Top half of a palm-sized toy quadcopter's body; it carries the motors. Datum: centre of the seam, Z up, Y to the nose.

- Four motors, 6 mm cans, 23.33 mm out on the diagonals; top faces at Z 4.3, 0.8 mm shafts upwards. Each pulls up with 0.07 N.
- Propeller hubs, 3 mm, start at Z 5.8; blades sweep above Z 7.5.
- Circuit board under the seam, 0.8 mm thick, with 1.3 mm locating holes at (±8, 1).
- Four 1.2 mm tapping screws from below, 15.2 mm out on the diagonals, ending at Z 2.6.
- Lower shell: sprung lips, inner radius 4.2 mm about each motor, with windows 1.9 mm wide up to Z 1.05.
- Close the battery tub at the tail: side walls 16.4 mm apart, rear wall up to Z −4.35 and back to Y −14, round a socket 4.25 mm wide.
- Leave the way clear for two tail lamps at the board's rear edge, at (±6.75, −8.95); they shine out to the rear just under the seam, turned 20° inwards.
- Clamp a 0.6 mm antenna wire at the left edge, Y −4.9.
- 1 m drops, 0.16 J. 200,000 a year.

The lift is tiny, so drops and mould filling set the walls. I use injection-moulded ABS, tough and glossy, about 1 mm thick, domed to Z 5.6 under the blades.

Each motor gets a collar of 4 mm radius. Its 0.9 mm cap takes the lift and leaves a 3.6 mm eye for the shaft. The bore is 6.1 mm; six ribs on a 5.9 mm circle crush against the can, so its tolerance doesn't stretch the ring. A lug outside reaches 4.5 mm radius and catches the lip by 0.3 mm.

Screw bosses are 2.8 mm across with 0.95 mm pilots, which the screws enter by 2.6 mm, point included. Webs tie them to the arm walls. Two tapered 1 mm pins locate the board.

At the tail, two 1 mm leaves hang on posts with their undersides at Z −4.3, just above the tub's rear wall. They leave 4.55 mm between them for the socket. A notch 0.5 mm high pinches the antenna.

The model, in CadQuery:

```python
"""Upper shell."""

import math
import cadquery as cq

SPACING = 33  # between neighbouring rotors
REACH = SPACING / math.sqrt(2)
WALL = 0.9
PLAY = 0.15  # between mouldings, which stray by 0.1
DRAFT = 1
SLOPE = math.tan(math.radians(DRAFT))
BEARINGS = [135, 45, -45, -135]
WAIST = 10.3
SKIN_STEPS = 30
CANOPY = [(0, WAIST, 2.65, 2.8, 27), (2.7, 10.25, 2.6, 2.7, 26.7), (2.3, 9.75, 2.4, 0.8, 25.5), (4.4, 10.45, 2.7, 0, 13.4),
          (5.4, 7, 2.9, 1, 6.3), (5.6, 1.5, 0.6, 0.6, 1.5)]
CANOPY_ROOM = [(-0.3, 9.35, 1.75, 1.85, 26), (2, 9.25, 1.7, 1.75, 25.5), (1.35, 8.85, 1.65, 0.5, 24.4), (3.6, 10.15, 2.3, 0, 12.6),
               (4.3, 6.85, 2.85, 1, 6.3), (4.6, 1.5, 0.6, 0.6, 1.5)]
CAN_D = 6
COLLAR_R = 4  # a wall round the can that fills
COLLAR_H, COLLAR_EYE = 5.2, 3.6
COLLAR_BORE = CAN_D + 0.1  # clear of the can, so that the ring isn't stretched
COLLAR_RIBS, COLLAR_RIB_L = 6, 2  # sharp ribs under the cap, which the can crushes with some 25 N
MOTOR_Z = COLLAR_H - WALL
SEAT_D = CAN_D - 0.1
LIP_R = 5.1
LIP_IN = LIP_R - WALL
LUG_W, LUG_H, CLIP = 1.6, 0.9, 0.3  # the collar's lug clips into a window of the lip
BOARD_T = 0.8
SCREW_AT = 15.2
SCREW_D = 1.2
SCREW_PILOT = 0.95
SCREW_GRIP = 2.6  # of thread in the boss
BOSS_D = 2.8
PINS = [(-8, 1), (8, 1)]
PIN_D = 1
CELL_W = 16
BAY_W = CELL_W + 0.4
BAY_END = -14
ROOF_TOP, ROOF_T = -3.3, 1
ROOF_EDGE = [(4.9, -10.55), (6.3, -11.05), (BAY_W / 2 - 0.05, -12.3)]  # follows the canopy's rim
SOCKET_W = 4.25  # the catalogue's width, of socket and plug alike
NOTCH_W = SOCKET_W + 2 * PLAY  # the hood's roof flanks the socket
ANTENNA_D = 0.6
ANTENNA_Y = -4.9
ANTENNA_PINCH = ANTENNA_D - 0.1
UP = (True, True, False)


def on_arms(shape, radius):
    """The shape on each arm, with its x pointing outwards."""
    return cq.Workplane().newObject([
        shape.moved(cq.Location((0, 0, 0), (0, 0, 1), bearing) * cq.Location((radius, 0, 0))) for bearing in BEARINGS
    ])


def blend(poles, t):
    """The row at t on the Bezier curve with these poles."""
    n = len(poles) - 1
    return tuple(sum(math.comb(n, k) * t ** k * (1 - t) ** (n - k) * pole[i] for k, pole in enumerate(poles)) for i in range(len(poles[0])))


def contour(z, waist, root, end, reach):
    """A level outline with four flat waists that sweep into four round-ended arms."""
    middle, armpit, corner = (waist / math.sqrt(2),) * 2, (waist * math.sqrt(2) - root, root), (reach, end)
    flank = [blend([middle, armpit, armpit, armpit, corner, corner, (reach, 0)], k / 9) for k in range(9)]
    round_arm = [(along, -across) for along, across in flank] + [(reach, 0)] + flank[:0:-1]
    points = []
    for bearing in (135, 225, 315, 45):
        c, s = math.cos(math.radians(bearing)), math.sin(math.radians(bearing))
        points += [cq.Vector(x * c - y * s, x * s + y * c, z) for x, y in round_arm]
    return cq.Wire.assembleEdges([cq.Edge.makeSpline(points, periodic=True, parameters=list(range(len(points) + 1)))])


def skin(rows):
    return cq.Workplane(obj=cq.Solid.makeLoft([contour(*blend(rows, k / SKIN_STEPS)) for k in range(SKIN_STEPS + 1)]))


def sector(angle, radius, z0, z1):
    """A wedge about +x, reaching the angle to each side."""
    return (
        cq.Workplane("XZ")
        .polyline([(0, z0), (radius, z0), (radius, z1), (0, z1)]).close()
        .revolve(2 * angle, (0, 0, 0), (0, 1, 0))
        .rotate((0, 0, 0), (0, 0, 1), -angle)
    )


def antenna_notch():
    """The shells pinch the wire's insulation here, so that a tug doesn't reach its solder joint."""
    return cq.Workplane(origin=(-WAIST + WALL / 2, ANTENNA_Y, 0)).box(2.4, 1.4, 2 * ANTENNA_PINCH)


def collar():
    """The turret that grips a motor, with the lug for the clip on its outer side."""
    top_r = COLLAR_R - COLLAR_H * SLOPE * 0.6
    return (
        cq.Workplane("XZ")
        .polyline([(0, 0), (COLLAR_R, 0), (top_r, COLLAR_H), (2.5, COLLAR_H), (2.3, COLLAR_H + 0.25), (0, COLLAR_H + 0.25)]).close()
        .revolve(360, (0, 0, 0), (0, 1, 0))
        .edges(cq.selectors.RadiusNthSelector(-2))  # the turret's outer top edge
        .fillet(0.8)
        .union(sector(math.degrees(LUG_W / 2 / (LIP_IN + CLIP)), LIP_IN + CLIP, 0, LUG_H))
    )


def collar_bore():
    """A clear bore with a lead-in, and crush ribs that rise from it on a ramp."""
    rib = cq.Workplane(obj=cq.Solid.makeLoft([
        cq.Wire.makePolygon([cq.Vector(crest, 0, z), cq.Vector(crest + 0.4, -0.4, z), cq.Vector(crest + 0.4, 0.4, z)], close=True)
        for z, crest in ((MOTOR_Z - COLLAR_RIB_L - 0.8, COLLAR_BORE / 2 + 0.1), (MOTOR_Z - COLLAR_RIB_L, SEAT_D / 2), (MOTOR_Z + 0.1, SEAT_D / 2))
    ], True))
    bore = (
        cq.Workplane("XZ")
        .polyline([(0, 0), (COLLAR_BORE / 2 + 0.15, 0), (COLLAR_BORE / 2 + MOTOR_Z * SLOPE * 0.6, 0.3), (COLLAR_BORE / 2, MOTOR_Z), (COLLAR_EYE / 2, MOTOR_Z),
                   (COLLAR_EYE / 2, COLLAR_H - 0.5), (COLLAR_EYE / 2 + 0.1, COLLAR_H + 1), (0, COLLAR_H + 1)]).close()
        .revolve(360, (0, 0, 0), (0, 1, 0))
    )
    for k in range(COLLAR_RIBS):
        bore = bore.cut(rib.rotate((0, 0, 0), (0, 0, 1), 30 + k * 360 / COLLAR_RIBS))
    return bore


def hood_roof():
    """Two leaves that close the cell's tub on each side of the socket. Each hangs from the canopy by a post, beside which a tail lamp shines out."""
    inner, (post_x, post_y), outer = NOTCH_W / 2, ROOF_EDGE[0], ROOF_EDGE[-1][0]
    leaf = (
        cq.Workplane(origin=(0, 0, ROOF_TOP))
        .moveTo(*ROOF_EDGE[0])
        .threePointArc(*ROOF_EDGE[1:])
        .lineTo(outer, BAY_END)
        .lineTo(inner, BAY_END)
        .lineTo(inner, post_y + ROOF_T)
        .lineTo(post_x, post_y + ROOF_T)
        .close()
        .extrude(-ROOF_T)
    )
    lean = -ROOF_TOP * SLOPE * 0.6
    post = (
        cq.Workplane(origin=((inner + post_x) / 2, post_y + ROOF_T / 2, ROOF_TOP))
        .rect(post_x - inner, ROOF_T)
        .workplane(offset=-ROOF_TOP)
        .center(0, lean)
        .rect(post_x - inner + 2 * lean, ROOF_T)
        .loft()
    )
    return leaf.union(post).mirror("YZ", union=True)


def make_upper_shell():
    boss = cq.Solid.makeCone(BOSS_D / 2, BOSS_D / 2 + 5 * SLOPE, 5)
    web = cq.Workplane().box(2, 7, 5, centered=UP).val()  # ties the boss to both walls
    pin_roots = (
        cq.Workplane()
        .pushPoints([(math.copysign(abs(x) + 1, x), y) for x, y in PINS])
        .box(3.4, 1.3, 5, centered=UP)
    )
    room = (
        skin(CANOPY_ROOM)
        .cut(on_arms(boss, SCREW_AT))
        .cut(on_arms(web, SCREW_AT))
        .cut(pin_roots)
    )
    pilot = cq.Solid.makeCylinder(SCREW_PILOT / 2, SCREW_GRIP + 0.5)
    lead_in = cq.Solid.makeCone(SCREW_D / 2 + 0.05, SCREW_PILOT / 2, 0.2)
    pin = cq.Solid.makeCone(PIN_D / 2 - 0.1, PIN_D / 2, BOARD_T)
    pins = cq.Workplane().newObject([pin.moved(cq.Location((x, y, -BOARD_T))) for x, y in PINS])
    return (
        skin(CANOPY)
        .cut(room)
        .union(on_arms(collar().val(), REACH))
        .cut(on_arms(collar_bore().val(), REACH))
        .cut(on_arms(pilot, SCREW_AT))
        .cut(on_arms(lead_in, SCREW_AT))
        .union(pins)
        .cut(antenna_notch())
        .union(hood_roof())
    )


result = make_upper_shell()
```
